Two motors in each instrument turn the valve and the pump of a disposable cartridge that rises to them from below; at 800 instruments that makes 1,600 couplings a year. Heights here are from the lower end of the motor's 5 mm shaft. A 2 mm cross pin, 12 mm long, sits 5 mm up the shaft, and the motor plate is 17 mm up. The plate has a 22.2 mm hole round the shaft, in which the motor's boss ends 18 mm up. The cartridge's rotor has a slot 4.4 mm wide, 14 long and 5.5 deep, at the bottom of an 18.2 mm well. Its top face rises to 15.5 mm below the shaft's end, then settles at 18 mm below for the run. The slot may stand at any angle when it arrives, and nothing may jam or break. A spring of 4.4 mm outside diameter, 16 mm long as fitted, pushes down from the shaft's end. The torque is up to 0.33 N m, and drops of reagent are possible.

The slot arrives at a random angle, so the coupling slides on the shaft and gives way. It is a 13 mm bar, 32 mm long, with a 5.1 mm bore 25 mm deep for the shaft and the spring.

The cross pin runs in a 2.1 mm slot that allows 8.5 mm of travel. At rest the tip hangs 23 mm below the shaft's end. A rotor that arrives crosswise pushes it up 7.5 mm, which leaves 1 mm in hand. As the motor turns, the spring drops the blade into the slot.

The blade is 4.2 mm thick and 5 mm high, over the full 13 mm width. It enters by its whole height during the run, with 0.2 mm of play. Lower edges chamfered by 0.8 mm help it in. At 0.33 N m the twist stresses it by only about 5 MPa.

Stainless 303 turns easily and stands the odd drop. The flats and the pin slot are milled afterwards.

CAD program (FreeCAD, mm):

```python
"""Drive key. Its blade turns the cartridge's valve or pump. It slides up the shaft against a spring, and drops into the slot as it turns. Z = 0 is the blade's tip, which at rest hangs 23 mm below the shaft's end"""

import FreeCAD as App
import Part
from FreeCAD import Vector

KEY_D = 13
KEY_L = 32
KEY_BLADE = (4.2, 5)
KEY_BORE = (5.1, 25)
KEY_LEAD_IN = 0.8
KEY_PIN_Z = 28
KEY_SLOT = 2.1
KEY_TRAVEL = 8.5

key = Part.makeCylinder(KEY_D / 2, KEY_L)
for x in (-KEY_D, KEY_BLADE[0] / 2):
    key = key.cut(Part.makeBox(KEY_D - KEY_BLADE[0] / 2, 2 * KEY_D, KEY_BLADE[1], Vector(x, -KEY_D, 0)))

tip_edges = [e for e in key.Edges if type(e.Curve) is Part.Line and abs(e.CenterOfMass.z) < 1e-4]
key = key.makeChamfer(KEY_LEAD_IN, tip_edges)

key = key.cut(Part.makeCylinder(KEY_BORE[0] / 2, KEY_BORE[1], Vector(0, 0, KEY_L - KEY_BORE[1])))

r = KEY_SLOT / 2
z0, z1 = KEY_PIN_Z - KEY_TRAVEL, KEY_PIN_Z
a, b = Vector(-KEY_D, -r, z0), Vector(-KEY_D, r, z0)
c, d = Vector(-KEY_D, r, z1), Vector(-KEY_D, -r, z1)
slot = Part.Wire([
    Part.Arc(a, Vector(-KEY_D, 0, z0 - r), b).toShape(),
    Part.LineSegment(b, c).toShape(),
    Part.Arc(c, Vector(-KEY_D, 0, z1 + r), d).toShape(),
    Part.LineSegment(d, a).toShape(),
])
key = key.cut(Part.Face(slot).extrude(Vector(2 * KEY_D, 0, 0)))

result = key
Part.show(result)
```
